Two arms carry the digging head of a mine crawler and swing it up and down. All distances run from the pivot along the arm, which slopes down 6.3° toward the front when the head is on the floor.
- At 0: a bearing boss 60 mm in diameter and 70 long crosses the arm, between lugs 72 mm apart.
- At 405, and 72 mm above the arm's axis: the pin of a lift cylinder that pulls with up to 22.6 kN. Its two lugs stand on the arm.
- At 830: the upright rear face of the head.
- Worst case: the head is jammed and the cylinder pulls fully, which puts 4.9 kN per arm at a point 949 mm out.
- Mud, water and stones.
- 100 arms a year.

With the head jammed, the arm bends most just in front of the cylinder's pin: 4.9 kN × 0.54 m = 2.6 kN m. A box section of 60 × 80 × 5 mm has a modulus of about 26,500 mm³ with its round corners and carries this at about 100 MPa, so S355 leaves a good margin for shocks. A closed section also resists twist when only one end of the head catches.

The tube is 60 mm wide and passes between the pivot's lugs with 6 mm on each side. Both walls are milled to 60.3 mm for the boss, which is welded in; about 10 mm of wall stays above and below it. The tube runs on 45 mm behind the pivot, so that the weld goes all round the boss.

The front end is sawn to a 6.3° mitre and stands flat on the head's upright face, except for its top 20 mm, which rise above that face. A tube left open there and at its tail takes in mud and water, which stand at the low front end and rust it from inside. So a 5 mm plate of S355, 50 × 70 mm with bevelled edges, is set flush into each end and welded tight all round. The front plate follows the mitre and fills the whole mouth, so it needs no trimming to the head. Its weld is ground flat, for the arm stands on it, and the weld to the head runs across this plate at the foot of the gap. Only the arm's inner side has no such weld: it lies against the side wall of the head's trough and is welded to that.

CAD program (OpenSCAD, mm):

```openscad
// Lift arm. Along z from the pivot, with y up; its front end is mitred to stand on the head's upright rear face.

$fn = 96;

eps = 0.01;
SLIP = 0.3;
PIVOT = [715, 219];
ARM_SLOPE = 6.3;
ARM_BOX = [60, 80, 5, 8];  // width, height, wall, corner radius
ARM_TAIL = 45;
END_T = 5;  // plates that close the tube's two ends
BOSS_D = 60;
AUGER_HOOD = [[1722, 220], [1712, 252], [1610, 222], [1540, 150], [1540, 58], [1592, 6]];

ARM_L = (AUGER_HOOD[3][0] - PIVOT[0]) / cos(ARM_SLOPE);
w = ARM_BOX[0];
h = ARM_BOX[1];
wall = ARM_BOX[2];
r = ARM_BOX[3];

// The box section's outline, moved inward.
module box_section(inset = 0) {
    offset(r = r - inset)
        square([w - 2 * r, h - 2 * r], center = true);
}

// A bar from the tail to the mitre, with its sides and ends moved inward.
module mitred_bar(side = 0, end = 0) {
    difference() {
        translate([0, 0, end - ARM_TAIL])
            linear_extrude(ARM_L + 2 * ARM_TAIL - end)
                box_section(side);
        translate([0, 0, ARM_L])
            rotate([-ARM_SLOPE, 0, 0])
                translate([-w, -h, -end])
                    cube([2 * w, 2 * h, 3 * ARM_TAIL]);
    }
}

difference() {
    mitred_bar();
    mitred_bar(wall, END_T);

    // pivot boss hole, through both side walls
    rotate([0, 90, 0])
        cylinder(d = BOSS_D + SLIP, h = w + 2 * eps, center = true);
}
```
